On each side of a tracked robot, an outer frame carries the outboard wheel bearings, and two spacers have to hold that frame 113 mm away from the hull wall. They pass through the inside of the track loop, where the track leaves 55 mm above and below the spacer's centre line and the wheels leave 25 mm before and behind it. For each spacer, hull wall and frame both have two holes for M6 screws, 31 mm above and below that line. A hard landing on one wheel puts about 1.4 kN of vertical shear through the nearer spacer. Mud and grit reach it. Four are needed in the year.

The load is vertical, so the plate stands on edge: 76 mm high and 12 mm thick, laser-cut from 6061. The end faces are milled, because they set the 113 mm and keep the frame parallel to the hull.

Each end has two M6 threads 16 mm deep. The 12 mm thickness leaves 3 mm of metal on both sides of them. At the hull the moment is 1.4 kN × 113 mm = 158 N m, or about 2.3 kN in the pulling screw.

Two windows, 27 and 56 mm long and 42 mm high, take out metal near the middle, where bending hardly uses it. They leave flanges 17 mm high, deep enough to keep 7 mm between window and screw hole. At the end of the longer window, overall bending and the flange's own bending add up to about 44 MPa. The corners have a 5 mm radius.

CAD program (CadQuery, mm):

```python
"""Spacer plate."""

import cadquery as cq

SIDES = (-1, 1)
PITCH = {3: 0.5, 4: 0.7, 5: 0.8, 6: 1.0, 8: 1.25}  # ISO 261 coarse threads
HULL_OUT = 170
TRUSS_H = 76
TRUSS_IN = 283
RIM_SCREW_R = 31
SPACER_T = 12
SPACER_L = TRUSS_IN - HULL_OUT
SPACER_THREAD = 16
SPACER_WINDOWS, SPACER_WINDOW_H, SPACER_WINDOW_R = ((10, 37), (47, 103)), 42, 5


def drilled_depth(d, thread):
    """How deep the full diameter of a blind tapped hole's drill goes."""
    return thread + 3 * PITCH[d]


def blind_thread(points, d, depth):
    """A blind tapped hole at each current location."""
    return points.cboreHole(d - PITCH[d], d, depth, drilled_depth(d, depth))


def spacer_plate(length):
    """x runs from the hull to the truss."""
    plate = cq.Workplane("XY").box(length, TRUSS_H, SPACER_T, centered=(False, True, True))
    for start, end in SPACER_WINDOWS:
        window = (
            cq.Workplane("XY")
            .box(end - start, SPACER_WINDOW_H, SPACER_T, centered=(False, True, True))
            .edges("|Z")
            .fillet(SPACER_WINDOW_R)
            .translate((start, 0, 0))
        )
        plate = plate.cut(window)
    return plate


spacer = spacer_plate(SPACER_L)
for end in ("<X", ">X"):
    screws = spacer.faces(end).workplane(origin=(0, 0, 0)).pushPoints([(way * RIM_SCREW_R, 0) for way in SIDES])
    spacer = blind_thread(screws, 6, SPACER_THREAD)

result = spacer
```
